Design the panel that closes the back of a parking disc clock around its dial and lever. It lies inside a rim of 107 × 147 mm with 6.5 mm corners, on ribs and sockets whose tops form the datum plane; the floor is 2.5 mm below and a clock carrier rests 1.5 mm above. The sockets are hexagons, 1.9 mm across flats and 3 deep, with mouths countersunk at 90° to 2.6 mm across, at (±45, ±21), (±45, ±63) and (0, −63) from the centre. A 72 mm dial at (0, 17.5) must pass through during assembly, and 4.4 mm bosses at (0, 60) and (0, −25) stand through the panel. A lever turns on the lower boss. Its 3.4 mm wide tip, 14 mm below the pivot, occupies heights from −2.3 to +1.2 mm and must stop after 6.5 mm to each side, against 50 N. The panel should come off again for repair. Yearly need: 100,000, for use up to 70 °C.

The carrier fixes the thickness at 1.5 mm, which suits an even ABS moulding with no undercut. The outline leaves a seam of about 0.3 mm to the rim.

Nine round pegs, 2 mm across and 2.8 long, press into the hexagon sockets with 0.1 mm of interference on the flats. They need no screws or glue, and the panel can be prised off. Their tips are chamfered to find the holes.

A 74 mm opening lets the dial through with 1 mm all round. It runs on into a 5 mm slot for the upper boss and a 16.4 mm slot for the lever: 13 mm of travel plus the 3.4 mm tip.

The slot's edge alone would meet only the top 1.2 mm of the tip. Walls 1.2 mm thick therefore hang 2.3 mm down round the slot's end, 0.2 mm clear of the floor, so that the tip bears over its height.

The part in CadQuery (millimetres):

```python
"""Back panel."""

import cadquery as cq

WIDTH, HEIGHT, CORNER_R = 110, 150, 8
RIM_W = 1.5
RIM_EDGE_R = 0.5
WALL, RIB = 1.5, 1.2  # back panel and carrier; their ribs
DRAFT, RIB_DRAFT = 1, 0.6
PANEL_Z, SEAM = 4.5, 0.3  # height of the panel's underside (z = 0 here) over the disc's front, used only as a cutting depth; the panel's gap to the rim
ROOT_R = 0.3  # where ribs, pegs and bosses meet their wall
PEG_D, PEG_L, PEG_LEAD = 2, 2.8, 0.3
PEGS = [(x, y) for x in (-45, 45) for y in (-63, -21, 21, 63)] + [(0, -63)]
AXIS_Y = 17.5  # dial and movement
RECESS_W = 16.4
RECESS_END = 17
SKIRT_L, SKIRT_H = 6, 2.3  # side walls of the recess
SCREW_R = 42.5  # from the dial's axis
BOSS_D = 4.4
PIVOT_Y = AXIS_Y - SCREW_R  # the lower boss is the lever's pivot
DIAL_D = 72
OPENING_D = DIAL_D + 2  # in the back panel


def outline(inset):
    """The body's outline, drawn in by inset."""
    return cq.Sketch().rect(WIDTH - 2 * inset, HEIGHT - 2 * inset).vertices().fillet(CORNER_R - inset).reset()


panel = (
    cq.Workplane("XY")
    .placeSketch(outline(RIM_W + SEAM))
    .extrude(WALL, taper=DRAFT)
    .faces(">Z")
    .edges()
    .fillet(RIM_EDGE_R)
)

# Walls of the lever recess, ending just above the face plate
skirt_top = PIVOT_Y - RECESS_END + SKIRT_L
skirt_w, skirt_l = RECESS_W + 2 * RIB, SKIRT_L + RIB
skirt = (
    cq.Sketch()
    .push([(0, skirt_top - skirt_l / 2)])
    .rect(skirt_w, skirt_l)
    .reset()
    .vertices("<Y")
    .fillet(RIB)
    .reset()
)
panel = panel.union(cq.Workplane("XY").placeSketch(skirt).extrude(-SKIRT_H, taper=RIB_DRAFT))
panel = panel.edges(
    cq.selectors.BoxSelector(
        (-skirt_w / 2 - 1, skirt_top - skirt_l - 1, -0.1),
        (skirt_w / 2 + 1, skirt_top + 1, 0.1),
        boundingbox=True,
    )
).fillet(ROOT_R)

# Opening for the dial, with slots for the lever and the upper boss
opening = (
    cq.Sketch()
    .circle(OPENING_D / 2)
    .push([(0, -(SCREW_R + RECESS_END) / 2)])
    .rect(RECESS_W, SCREW_R + RECESS_END)
    .reset()
    .push([(0, SCREW_R / 2)])
    .slot(SCREW_R, BOSS_D + 2 * SEAM, angle=90)
    .reset()
)
panel = panel.cut(
    cq.Workplane("XY", origin=(0, AXIS_Y, 0)).placeSketch(opening).extrude(PANEL_Z, both=True)
)

# Pegs, pressed into the face plate's sockets
panel = panel.union(cq.Workplane("XY").pushPoints(PEGS).circle(PEG_D / 2).extrude(-PEG_L))
panel = (
    panel.edges("%CIRCLE")
    .filter(lambda edge: abs(edge.Center().z) < 0.001 and abs(edge.radius() - PEG_D / 2) < 0.001)
    .fillet(ROOT_R)
)
panel = panel.faces("<Z").edges().chamfer(PEG_LEAD)

result = panel
```
